This front left leg belongs to the glued base of a linen cabinet and carries up to 500 N on a wet bathroom floor; 3,000 are needed a year. Heights are from the floor, "in" is from the leg's inner face and "forward" from its rear face. Onto the rear face come a rail 32 mm thick from 59 to 97 up, bored for dowels at 68 and 82 up, 23 in; two rails 18 mm thick, bored at 116, 148, 171 and 185 up, 9 in; and a 6 mm panel, centred 21 in, that enters 5.5 mm from 91.5 up to the top. A cross rail meets the inner face with dowels at 68 up, 12 and 28 forward. At 214 up stands a 32 x 40 post, with a dowel 23 in and 30 forward, and a bolt with 11 mm of wood thread 11 in and 16 forward. All dowels are 6 x 25.

Solid oak with the grain upright suits a wet floor better than board, whose cut end would swell. I saw it from planed stock to the post's 32 x 40 mm, so the two line up at the joint. The weakest section is at 68 mm, where three dowel holes leave about 1,040 mm²; 500 N gives 0.5 MPa, which is very little for oak along the grain.

The holes set the layout. Each dowel hole is 13.5 mm deep, half a dowel plus 1 mm for glue. The cross rail's holes end 13.5 mm in and the side rail's begin at 20 mm, so they pass at the same height with 6.5 mm of wood between them. The bolt's pilot, 5 mm wide and 12 mm deep, stops 14 mm above the highest rail dowel.

The panel groove is 6.2 mm wide and 6 mm deep, runs out at the top and stops behind the lower rail, out of sight. Long edges are eased by 1 mm.

The model, in OpenSCAD:

```openscad
// Front leg left.

$fn = 96;

BASE_H = 214;
LEG_FREE = 59;
POST_W = 32;  // posts and legs
POST_D = 40;
EASE = 1;  // radius on the edges that a hand meets; the others are broken in sanding and drawn square
PANEL_T = 6;
GROOVE = 6;
FIT = 0.2;
GROOVE_W = PANEL_T + FIT;
DOWEL_D = 6;
DOWEL_DEEP = 13.5;
RAIL_H = 38;  // side rails, flush with the posts
INNER_H = 52;  // rails behind the side panels
INNER_T = 18;
PANEL_X = INNER_T + PANEL_T / 2;  // middle of a side panel, from the post's inner face
CROSS_H = 18;
CROSS_DOWELS = [-8, 8];
SIDE_DOWELS = [for (y = [9, 23]) [y, 23]];
INNER_DOWELS = [for (y = [10, INNER_H - 10]) [y, INNER_T / 2]];
DECK_RAIL_DOWELS = [for (p = SIDE_DOWELS) [p[0], INNER_T / 2]];  // below the leg's bolt
CAM_AXIS = 8;
CAM_SUNK = 3;
BOLT_THREAD = 11;
BOLT_AT = [CAM_SUNK + CAM_AXIS, 16];  // in a post's end, from its inner face and its grooved edge
POST_DOWEL_AT = [23, 30];
BOLT_PILOT = [5, BOLT_THREAD + 1];  // diameter, depth
CLEAT_Z = 106;  // lower edge of the cleat that carries the slide

eps = 0.01;

module post() {
    linear_extrude(BASE_H)
        offset(r = EASE) offset(delta = -EASE)
            translate([-POST_W, -POST_D]) square([POST_W, POST_D]);
}

// hole down from the origin
module drill(d, deep) {
    translate([0, 0, -deep]) cylinder(d = d, h = deep + eps);
}

// panel groove, round-ended at the bottom and open at the top
groove_end = LEG_FREE + RAIL_H - GROOVE;
module panel_groove() {
    hull()
        for (z = [groove_end, BASE_H + GROOVE_W])
            translate([-PANEL_X, 0, z]) rotate([-90, 0, 0]) drill(GROOVE_W, GROOVE);
}

// dowels of the side rail, the cleat and the deck rail, in the grooved edge
module rail_holes() {
    points = concat(
        [for (p = SIDE_DOWELS) [-p[1], 0, LEG_FREE + p[0]]],
        [for (p = INNER_DOWELS) [-p[1], 0, CLEAT_Z + p[0]]],
        [for (p = DECK_RAIL_DOWELS) [-p[1], 0, BASE_H - INNER_H + p[0]]]
    );
    for (p = points)
        translate(p) rotate([-90, 0, 0]) drill(DOWEL_D, DOWEL_DEEP);
}

// dowels of the cross rail, in the inner face
module cross_holes() {
    for (y = CROSS_DOWELS)
        translate([0, -POST_D / 2 + y, LEG_FREE + CROSS_H / 2])
            rotate([0, 90, 0]) drill(DOWEL_D, DOWEL_DEEP);
}

// bolt and dowel in the top end
module bolt_hole() {
    translate([-BOLT_AT[0], -BOLT_AT[1], BASE_H]) drill(BOLT_PILOT[0], BOLT_PILOT[1]);
}

module dowel_hole() {
    translate([-POST_DOWEL_AT[0], -POST_DOWEL_AT[1], BASE_H]) drill(DOWEL_D, DOWEL_DEEP);
}

difference() {
    post();
    panel_groove();
    rail_holes();
    cross_holes();
    bolt_hole();
    dowel_hole();
}
```
